To tension the 670 mm toothed belt in a robot's upper arm, a roller on two 15 × 28 × 7 mm bearings presses on the belt's back, and this part carries those bearings and moves them sideways to take up at least 2 mm of belt length. Counting from the bearings' lower face, the arm offers a boss face at 15.5 mm with a 6 mm pin standing 5 mm down from it and an M3 thread in the pin; a 1.5 mm spacer fills the space between bearings and boss. A fitter sets it from below with a spanner and then locks it, with the arm's cover 12 mm below the bearings, and 300 arms are built each year.

Turning an off-centre pin needs no slide and no slot, and one screw locks it. The bearing seat is a 15 mm journal, and the socket for the arm's pin lies 3.5 mm off its centre. Half a turn therefore shifts the roller 7 mm, which I estimate takes up 2.8 mm of belt. More offset is hardly possible: the 6.1 mm socket already leaves only 0.95 mm of wall.

The journal ends 0.3 mm short of the boss, so the M3 screw clamps the bearings' inner rings and the spacer, not the journal. The screw's head is countersunk into a 19 mm hexagon, 3.5 mm thick, which takes the spanner. A 0.5 mm land, 18.5 mm across, keeps the hexagon off the bearing's outer ring.

It is turned from 303 bar, which cuts easily and does not rust, and then the hexagon and the off-centre hole are milled.

The model, in build123d:

```python
"""Upper eccentric."""

from build123d import *

LEAD_IN = 0.4
CLEARANCE = {2: 2.4, 3: 3.4, 4: 4.5, 5: 5.5, 6: 6.6}  # ISO 273 medium
FLAT_HEAD = 2.24  # ISO 10642, times the thread
IDLER_BEARING = (15, 28, 7)
ECCENTRICITY, ECCENTRIC_HEAD, ECCENTRIC_LAND, ECCENTRIC_FLATS = 3.5, 4, 0.5, 19  # half a turn takes up 2.8 of the belt
IDLER_PIN_L = 5
IDLER_SOCKET_D = 6.1
IDLER_SPACER_T = 1.5
DOWN = (Align.CENTER, Align.CENTER, Align.MAX)


def top(points, z=0):
    return [Pos(x, y, z) for x, y in points]


def under(points, z=0):
    return [Pos(x, y, z) * Rot(180, 0, 0) for x, y in points]


def drill(places, diameter, depth):
    """Plain holes, and tapped ones at their major diameter."""
    with Locations(*places):
        Cylinder(diameter / 2, depth, align=DOWN, mode=Mode.SUBTRACT)


def countersink(places, thread, depth):
    head = FLAT_HEAD * thread / 2
    drill(places, CLEARANCE[thread], depth)
    with Locations(*places):
        Cone(thread / 2, head, head - thread / 2, align=DOWN, mode=Mode.SUBTRACT)


def pad(sketch, z0, z1, mode=Mode.ADD):
    extrude(Pos(0, 0, z0) * sketch, amount=z1 - z0, dir=(0, 0, 1), mode=mode)


def stepped(start, outside, inside=(), zero=0, edge=LEAD_IN):
    """Half section of a turned piece, from start upward in steps of (diameter, up to), with its corners chamfered. Heights count from zero."""
    def flank(rows):
        heights = [start, *(z for _, z in rows)]
        return [Vector(d / 2, z - zero) for (d, z1), z0 in zip(rows, heights) for z in (z0, z1)]

    ring = flank(outside) + flank(inside or [(0, outside[-1][1])])[::-1]
    points = []
    for before, here, after in zip(ring[-1:] + ring, ring, ring[1:] + ring[:1]):
        a, b = here - before, after - here
        broken = here.X > 0 and a.cross(b).Z > 0 and min(a.length, b.length) > 2.4 * edge > 0
        points += [here - a.normalized() * edge, here + b.normalized() * edge] if broken else [here]
    with BuildSketch(Plane.XZ) as section:
        Polygon(*points, align=None)
    return section.sketch


def turn(*steps, **sizes):
    revolve(stepped(*steps, **sizes), Axis.Z)


def flats(across):
    with BuildSketch() as outline:
        RegularPolygon(across / 2, 6, major_radius=False)
    return outline.sketch


def hexagon(across_flats, z0, z1, mode=Mode.ADD):
    pad(flats(across_flats), z0, z1, mode)


bearings = 2

bore, _, width = IDLER_BEARING
axis, seat = [(ECCENTRICITY, 0)], bearings * width + IDLER_SPACER_T
with BuildPart() as pin:
    hexagon(ECCENTRIC_FLATS, -ECCENTRIC_HEAD, -ECCENTRIC_LAND)
    turn(-ECCENTRIC_LAND, [(ECCENTRIC_FLATS - 0.5, 0), (bore - 0.01, seat - 0.3)], edge=0.3)
    countersink(under(axis, -ECCENTRIC_HEAD), 3, ECCENTRIC_HEAD + seat)
    drill(top(axis, seat), IDLER_SOCKET_D, IDLER_PIN_L + 0.5)

result = pin.part
```
